- Closes one strip of a pool cleaner's roof, between the middle cover and a side panel. 20,000 a year.
- Datum: floor at mid-footprint; x along, y across, z up, in mm.
- The roof is crowned: 266.5 high at the middle, radius 550 along x and 1150 along y.
- Seams: middle cover, 2.8 thick, at y 78, side panel at y 133.5, basket lids at x ±79.
- The side panel has a lip that reaches 3.5 under this part, 2.95 below the roof's surface.
- Bulkheads stand across the machine with their outer faces at x ±72. They take 3.5 mm tapping screws along x at y 105, z 238.
- A foam float, 96 long, is glued underneath.
- The room below is under pump suction of up to 5 kPa, and leaks there bypass the filter.
- Sun and chlorine; no fastener should show.

Sun and a visible surface point to ASA, moulded. The neighbour's lip lies 2.95 mm down, so a 2.8 mm wall passes over it with 0.15 mm to spare. The strip is 157 x 54.5 mm, which leaves 0.5 mm at the seams. Full suction pulls it down with about 5 kPa x 86 cm² = 43 N.

To hide the screws I turn a flange down at each end, 3.5 mm in from the edge, to lie against the bulkhead. The screws then go in along x and disappear under the lids. Two slides in the mould form their 3.8 mm holes, and a 1 mm radius eases the flange's root.

On the middle cover's side nothing closes the seam, so this part brings its own lip: 1.7 mm thick, reaching 3.5 mm under the cover with 0.15 mm of gap. It stops short of the bulkheads at both ends.

The part in build123d (millimetres):

```python
"""Top panel."""

import math
from functools import cache
from build123d import *

WALL = 2.8  # covers
THIN = 2.5  # baskets, handle and ribs
SEAM = 0.5
SNUG, LAP_W, LAP_T = 0.15, 4, 1.7  # gap at the joints of the suction chamber; lips under the roof's seams
CLEAR = 3.8
BODY_X, BODY_Y, BODY_Z = 191, 196, 266.5  # half length, half width, height
CROWN_X, CROWN_Y, WAIST_R = 550, 1150, 700  # radii of the top along and across, and of the sides in plan
SHOULDER_MID, SHOULDER_END, TUMBLE = 49, 33, 3  # the top corner at mid-length and at the nose; lean of the sides
BELLY_Z, BELLY_KNEE, BILGE = 101.5, 135, 41  # underside, where it sweeps up, lower corner
NOSE_R = 3.5
CENTRE_X = 79  # seam between the middle covers and the ends
COVER_Y, PANEL_Y = 78, 133  # seams across the top
FLANGE_X, FLANGE_Z = 75, 230  # the covers' flanges, under the edge of the lids
FLANGE_R = 1  # at their roots
COVER_SCREW_Z = 238
PANEL_SCREW_Y = 105
TONGUE_W, CABLE_Y, CABLE_D = 22, 100, 8
CABLE_SLOT = 7.4
BULKHEAD_X = FLANGE_X - WALL - 0.2


def tan(degrees):
    return math.tan(math.radians(degrees))


def spot(axis, u, v, w):
    """The point that lies at w along the axis; u, v are the other two coordinates in their natural order."""
    return Vector({"x": (w, u, v), "y": (u, w, v), "z": (u, v, w)}[axis])


def oblong(u0, u1, v0, v1, r=0):
    return [(u0, v0, r), (u1, v0, r), (u1, v1, r), (u0, v1, r)]


def mirrored(half):
    """Corners with u >= 0, completed by their mirror image."""
    return [*half, *((-p[0], *p[1:]) for p in half[::-1] if p[0])]


def outline(corners, place, grow=0.0):
    """A closed wire through corners (u, v, radius), moved outward by grow; place turns u, v into a point."""
    points, count = [Vector(*c[:2]) for c in corners], len(corners)
    hand = math.copysign(1, sum(points[k - 1].cross(points[k]).Z for k in range(count)))
    ways = [(points[(k + 1) % count] - points[k]).normalized() for k in range(count)]
    turns = [math.atan2(ways[k - 1].cross(ways[k]).Z, ways[k - 1].dot(ways[k])) for k in range(count)]
    out = [Vector(w.Y, -w.X) * hand for w in ways]
    points = [p + (out[k - 1] + out[k]) * (grow / (1 + math.cos(turns[k]))) for k, p in enumerate(points)]
    radii = [max(c[2] + grow * math.copysign(1, t * hand), 0.4) if len(c) > 2 and c[2] else 0 for c, t in zip(corners, turns)]
    backs = [r * math.tan(abs(t) / 2) for r, t in zip(radii, turns)]
    need = [(backs[k] + backs[(k + 1) % count]) / (points[(k + 1) % count] - points[k]).length for k in range(count)]
    backs = [b if max(need[k - 1], need[k]) < 1 + 1e-6 else 0.97 * b / max(need[k - 1], need[k]) for k, b in enumerate(backs)]
    at, edges = lambda p: place(p.X, p.Y), []
    for k, p in enumerate(points):
        start, end, following = p - ways[k - 1] * backs[k], p + ways[k] * backs[k], points[(k + 1) % count] - ways[k] * backs[(k + 1) % count]
        if backs[k]:
            edges.append(Edge.make_three_point_arc(at(start), at(p + (ways[k] - ways[k - 1]).normalized() * backs[k] * math.tan(abs(turns[k]) / 4)), at(end)))
        if (following - end).length > 1e-4:
            edges.append(Edge.make_line(at(end), at(following)))
    return Wire(edges)


def lofted(axis, levels, ruled=True):
    """A solid through levels (place along the axis, corners, grow)."""
    return Solid.make_loft([outline(corners, lambda u, v: spot(axis, u, v, w), grow) for w, corners, grow in levels], ruled)


def prism(axis, corners, start, end, draft=0, grow=0.0):
    """An extrusion from start to end that narrows by the draft."""
    if draft:
        return lofted(axis, [(start, corners, grow), (end, corners, grow - abs(end - start) * tan(draft))])
    return Solid.extrude(Face(outline(corners, lambda u, v: spot(axis, u, v, start), grow)), spot(axis, 0, 0, end - start))


def peg(axis, at, d, start, end, draft=0):
    """A round boss or hole, d across at start, that narrows by the draft."""
    base, length = Plane(spot(axis, *at, start), z_dir=spot(axis, 0, 0, end - start)), abs(end - start)
    return Solid.make_cone(d / 2, d / 2 - length * tan(draft), length, base) if draft else Solid.make_cylinder(d / 2, length, base)


def slab(x0=-400, x1=400, y0=-400, y1=400, z0=-100, z1=600):
    return Solid.make_box(x1 - x0, y1 - y0, z1 - z0, Plane((x0, y0, z0)))


def cushion(x, half, low, high, top_r, low_r, sag, lean=0.0):
    """A section of the body across X: crowned top and bottom, round corners, sides that lean in toward the top."""
    roof, floor = lambda y: Vector(x, y, high - y * y / (2 * CROWN_Y)), lambda y: Vector(x, y, low + sag * y * y)
    a, d = half - lean - top_r, half - low_r
    crest, keel = roof(a) + Vector(0, top_r, -top_r * a / CROWN_Y), floor(d) + Vector(0, low_r, low_r * 2 * sag * d)
    down = (keel - crest).normalized()
    b, c = crest + down * top_r * 0.92, keel - down * low_r * 0.92
    corner = lambda p, tip, q: [p, p + (tip - p) * 0.56, q + (tip - q) * 0.56, q]
    side = [corner(roof(a), crest, b), [b, c], corner(c, keel, floor(d))]
    other = [[Vector(p.X, -p.Y, p.Z) for p in poles[::-1]] for poles in side[::-1]]
    runs = [[roof(-a), roof(0) * 2 - (roof(a) + roof(-a)) / 2, roof(a)], *side, [floor(d), floor(0) * 2 - (floor(d) + floor(-d)) / 2, floor(-d)], *other]
    return Wire([Edge.make_bezier(*poles) for poles in runs])


def top_z(x, y):
    return BODY_Z - x * x / (2 * CROWN_X) - y * y / (2 * CROWN_Y)


def belly_z(x):
    past = max(abs(x) - BELLY_KNEE, 0)
    return BELLY_Z + abs(x) / 40 + 0.42 * past * past / (past + 22)


@cache
def skin(inset=0.0, start=CENTRE_X - 12, end=BODY_X):
    """The body's outer shape from start to end along X, or what lies inset within it."""
    end, sections = end - inset * (end == BODY_X), []
    for k in range(11):
        x = start + (end - start) * k / 10
        share, sweep = (x / BODY_X) ** 2, (max(abs(x) - BELLY_KNEE, 0) / (BODY_X - BELLY_KNEE)) ** 2
        top, side, low = (inset * math.hypot(1, slope) for slope in (x / CROWN_X, x / WAIST_R, belly_z(x + 0.5) - belly_z(x - 0.5)))
        shoulder = SHOULDER_MID + (SHOULDER_END - SHOULDER_MID) * share
        sections.append(cushion(x, BODY_Y - x * x / (2 * WAIST_R) - side, belly_z(x) + low, top_z(x, 0) - top, shoulder - inset, BILGE - inset, (0.3 + 2.7 * sweep) / 10000, TUMBLE))
    body = Solid.make_loft(sections)
    return body.fillet(NOSE_R - inset, body.faces().sort_by(Axis.X)[-1].edges()) if inset <= 0 and end >= BODY_X else body


def middle(inset=0.0):
    return skin(inset, -CENTRE_X - 11, CENTRE_X + 11)


def flange_holes(places):
    return [peg("x", at, CLEAR, s * (FLANGE_X - WALL - 1), s * (CENTRE_X + 25)) for at in places for s in (-1, 1)]


def top_strip(plan, y0, y1):
    """Inside a BuildPart: the piece of the roof within plan, with a flange at each end from y0 to y1."""
    add(middle())
    add(middle(WALL), mode=Mode.SUBTRACT)
    add(prism("z", plan, FLANGE_Z, BODY_Z + 5), mode=Mode.INTERSECT)
    for s in (-1, 1):
        web = prism("z", oblong(s * FLANGE_X, s * (FLANGE_X - WALL), y0 + 1, y1 - 1), BODY_Z, FLANGE_Z, 0.6, 0.3)
        add(web & middle(WALL / 2))
        fillet(edges(Select.NEW).filter_by(lambda edge: edge.length > 2 * WALL), FLANGE_R)


notch = []

edge, seam, reach = CENTRE_X - SEAM, COVER_Y + SEAM, BULKHEAD_X - WALL - 1
with BuildPart() as panel:
    top_strip(mirrored([(edge, PANEL_Y), (edge, seam), *notch]), seam, PANEL_Y)
    for x0, x1 in [(-reach, -TONGUE_W / 2 - 5), (TONGUE_W / 2 + 5, reach)] if notch else [(-reach, reach)]:  # lip under the top cover
        lip = (slab(x0, x1, seam - LAP_W, seam + 1, FLANGE_Z) & middle(WALL + SNUG)) + (slab(x0, x1, seam, seam + THIN, FLANGE_Z) & middle(WALL / 2))
        add(lip - middle(WALL + SNUG + LAP_T))
    if notch:  # not built here: only a panel notched for a cable has this finger
        add((slab(SEAM - CABLE_SLOT / 2, CABLE_SLOT / 2 - SEAM, CABLE_Y + CABLE_D / 2 + SEAM, CABLE_Y + TONGUE_W, FLANGE_Z) & middle()) - middle(WALL))
    add(flange_holes([(PANEL_SCREW_Y, COVER_SCREW_Z)]), mode=Mode.SUBTRACT)

result = panel.part
```
